Through this cover the user sees three fuses and, after sliding it up 8 mm, touches their live lugs with a test probe. Slid down, it must close off the lugs.

Datum: board face (d), lower end (z), middle (x); mm.
- The carrier's front lies at d 84.3 up to z 83, slopes back to d 70.8 at z 108, and runs on to z 173.
- Lugs, 2 thick, at x ±11.75, z 30.5 and 77.5, and x 0, z 106.5 and 153.5. The carrier is closed 7 below the lug at z 106.5, 8 below the one at z 153.5 and 9 below the others.
- Side slots in the carrier at x ±22.5, 0.9 deep, d 77.5 to 79.65, z 19.8 to 33 and 61.8 to 75. Outside x ±22.5 the carrier's shoulders lie at d 75.
- The cover rests on a lip of the carrier that reaches d 86. The lip's upper edge lies at z 11.7 from the flanks in to x ±15.5, rises to z 19 at x ±8 and is level between.
- Five vents, 1.8 wide, pierce the carrier's slope at x 0, ±5 and ±8.5, from z 91 to 102, the middle one to 99. The cover must let their warm air out.
- Cams on the carrier, z 163.1 to 170.9, stand in to x ±12.85 at d 70.8 to 72.3; the cover must stay put at either end of them.
- A handle bar passes at d 74, above z 158.
- Indoor use near 690 V; 40,000 a year.

It has to be clear, flame-retardant and springy enough to snap on, which suits injection-moulded PC V0 from a polished tool.

The plate is 1.5 mm thick, 1.3 mm on the slope, and follows the carrier's stepped front with 0.2 mm play. That puts its upper face at d 72.5, 1.5 mm behind the handle bar. Four runners, 5 mm long, snap 0.7 mm into the side slots. Their sloped rear faces spread the skirts as the window is pushed on.

Six holes, 2.4 x 5 mm, lie 7 to 9 mm below the lugs when the window is down, mostly over closed parts of the carrier. Slid up, each 5 mm hole spans its 2 mm lug.

Eight oval openings let the warm air out. With the window down, they bare 7.7 of the 11 mm of each of the four outer vents. The middle vent is bare for only 2 of its 8 mm, under the probe hole at z 99.5; the rest of its air leaves by the outer four, which open from the same hollow.

At the top, a slit on each side frees a tongue that tapers from 2.5 to 1.5 mm. Its nose passes the cam by bending 0.7 mm over 12 mm, less than 2 % strain, and rests beyond either end.

CAD program (FreeCAD, mm):

```python
"""Window."""

from math import radians, sin, tan
import FreeCAD as App
import Part
from FreeCAD import Vector

WIDTH = 49.5
HEIGHT = 174.5
HALF = WIDTH / 2
WALL, PLAY, DRAFT = 1.5, 0.2, 0.5
LEAN = tan(radians(DRAFT))
FLAT = App.Placement()
FRONT = App.Placement(Vector(0, 0, 0), App.Rotation(Vector(1, 0, 0), 90))
SIDE = App.Placement(Vector(0, 0, 0), App.Rotation(Vector(0, -1, 0), Vector(0, 0, 1), Vector(-1, 0, 0), "ZXY"))
FUSE_X = 11.75
SHOULDER_D = 75
NOSE = 22.5
FACE_LOW, FACE_UP, SLOPE_Z = 84.3, 70.8, (83, 108)
LIP = [(8, 19), (15.5, 11.7)]
GRIP_RIB_Z = [24.6 + 3.1 * i for i in range(4)]
OVALS = [(101.3 - 3.9 * i, 9.2 + i) for i in range(4)]
WINDOW_TOP = 165
SKIRT_Z = 77.5
SKIRT_TOE = [(SHOULDER_D, 26), (76.2, 18), (79.5, 11), (SHOULDER_D, 11)]
PROBES = [(0, 99.5), (0, 145.5)] + [(s * FUSE_X, z) for s in (-1, 1) for z in (21.3, 68.3)]
RUNNER_Z = (20, 62)
RUNNER_L = 5
RUNNER_D = (77.7, 79.5)
CLICK_SLIT = (9.5, 10.5)
CLICK_ROOT = 151
CLICK_Z = 163
CLICK_X = 13.55


def flipped(points):
    """The same run of points on the other side."""
    return [(-p[0], *p[1:]) for p in points[::-1]]


def mirrored(half):
    """A symmetric run of points from its right half."""
    return flipped(half) + half


def rect(u0, u1, v0, v1, r=0):
    return [(u0, v0, r), (u1, v0, r), (u1, v1, r), (u0, v1, r)]


def about(u, v, wide, high, r=0):
    return rect(u - wide / 2, u + wide / 2, v - high / 2, v + high / 2, r)


def outline(points):
    """A face through corners (u, v) or rounded corners (u, v, r)."""
    corners = [Vector(p[0], p[1], 0) for p in points]
    runs = []
    for i, corner in enumerate(corners):
        r = sum(points[i][2:])
        if not r:
            runs.append([corner])
            continue
        back = (corners[i - 1] - corner).normalize()
        ahead = (corners[(i + 1) % len(corners)] - corner).normalize()
        half_angle = back.getAngle(ahead) / 2
        reach = r / tan(half_angle)
        middle = (back + ahead).normalize() * (r / sin(half_angle) - r)
        runs.append([corner + back * reach, corner + middle, corner + ahead * reach])
    edges = []
    for run, following in zip(runs, runs[1:] + runs[:1]):
        if len(run) == 3:
            edges.append(Part.Arc(*run).toShape())
        edges.append(Part.LineSegment(run[-1], following[0]).toShape())
    return Part.Face(Part.Wire(edges))


def slot(u, v, wide, high):
    """A face with round ends, lying along its longer side."""
    r = min(wide, high) / 2
    along = Vector(1, 0, 0) if wide > high else Vector(0, 1, 0)
    aside = Vector(-along.y, along.x, 0) * r
    reach = along * (max(wide, high) / 2 - r)
    a, b = Vector(u, v, 0) - reach, Vector(u, v, 0) + reach
    return Part.Face(Part.Wire([
        Part.Arc(b - aside, b + along * r, b + aside).toShape(),
        Part.LineSegment(b + aside, a + aside).toShape(),
        Part.Arc(a + aside, a - along * r, a - aside).toShape(),
        Part.LineSegment(a - aside, b - aside).toShape(),
    ]))


def pad(face, start, end, on=FRONT):
    """Extrudes a face from start to end along the normal of its plane."""
    solid = face.extrude(Vector(0, 0, end - start))
    solid.translate(Vector(0, 0, start))
    return solid.transformed(on.toMatrix())


def pair(points, start, end, on=FRONT):
    """Extrudes an outline and its repeat on the other side."""
    return [pad(outline(run), start, end, on) for run in (points, flipped(points))]


def rib(u, v, size, r, start, end):
    """A rounded square rib, narrowing by the draft."""
    shrink = (end - start) * LEAN
    root = outline(about(u, v, size, size, r)).OuterWire
    tip = outline(about(u, v, size - 2 * shrink, size - 2 * shrink, r - shrink)).OuterWire
    root.translate(Vector(0, 0, start))
    tip.translate(Vector(0, 0, end))
    return Part.makeLoft([root, tip], True, True).transformed(FRONT.toMatrix())


def behind_face(lift=0):
    """All that lies behind the carrier's stepped front."""
    return [(0, 0), (FACE_LOW + lift, 0), (FACE_LOW + lift, SLOPE_Z[0], 15), (FACE_UP + lift, SLOPE_Z[1], 15), (FACE_UP + lift, HEIGHT), (0, HEIGHT)]


def window_edge(z):
    """Half the width of the window's tapering neck."""
    return 16.5 - (z - 105) * 0.075


inner, outer, side = FACE_LOW + PLAY, FACE_LOW + PLAY + WALL, HALF - SHOULDER_D * LEAN
rear, foot = SHOULDER_D + PLAY, LIP[1][1] + 0.05

window = pad(outline(behind_face(PLAY + WALL)), -WIDTH, WIDTH, SIDE)
window = window.cut(pad(outline(behind_face(PLAY)), -WIDTH, WIDTH, SIDE))
neck = mirrored([(NOSE - 1, SKIRT_Z - 1), (NOSE - 1, SKIRT_Z + 3, 5), (18.2, 88, 15), (window_edge(105), 105), (window_edge(WINDOW_TOP), WINDOW_TOP)])
window = window.common(pad(outline(neck), FACE_UP, outer + 1))

skirt = mirrored([(side - 0.1, -outer, 2.5), (side, -rear), (NOSE + 0.3, -rear), (NOSE + PLAY, -inner, 1.1)])
window = window.fuse(pad(outline(skirt), foot, SKIRT_Z, FLAT)).removeSplitter()
notch = mirrored([(NOSE - 2, 0), (NOSE - 2, foot), (LIP[1][0] + 0.3, foot, 6), (LIP[0][0] + 0.1, LIP[0][1] + 0.25, 2)])
window = window.cut(pad(outline(notch), inner, outer))

toe = [Vector(-WIDTH, -d, z) for d, z in SKIRT_TOE]
toe_edges = [Part.Arc(toe[0], toe[1], toe[2]).toShape()] + Part.makePolygon([toe[2], toe[3], toe[0]]).Edges
window = window.cut(Part.Face(Part.Wire(toe_edges)).extrude(Vector(2 * WIDTH, 0, 0)))

added = []
for z in GRIP_RIB_Z:
    added += [rib(s * side, z, 1.2, 0.4, rear, outer - 1.8) for s in (-1, 1)]
runner = [(NOSE + 0.4, -RUNNER_D[0]), (NOSE - 0.7, 0.6 - RUNNER_D[1]), (NOSE - 0.7, -RUNNER_D[1]), (NOSE + 0.4, -RUNNER_D[1])]
for z in RUNNER_Z:
    added += pair(runner, z, z + RUNNER_L, FLAT)
window = window.fuse(added).removeSplitter()

# Two spring tongues behind the crossbar hold it at either end with about 10 N
window = window.cut(pair(rect(*CLICK_SLIT, CLICK_ROOT, WINDOW_TOP + 1, 0.4), FACE_UP, outer))
edge = window_edge(WINDOW_TOP)
click = [(edge, 2 * CLICK_Z - WINDOW_TOP), (CLICK_X, CLICK_Z), (edge, WINDOW_TOP)]
window = window.fuse(pair(click, FACE_UP + PLAY, FACE_UP + PLAY + WALL)).removeSplitter()

slots = [slot(x, z, 2.4, 5) for x, z in PROBES]
for z, long in OVALS:
    slots += [slot(s * (2.2 + long / 2), z, long, 2.8) for s in (-1, 1)]
window = window.cut([pad(face, FACE_UP, outer) for face in slots])

result = window.removeSplitter()
Part.show(result)
```
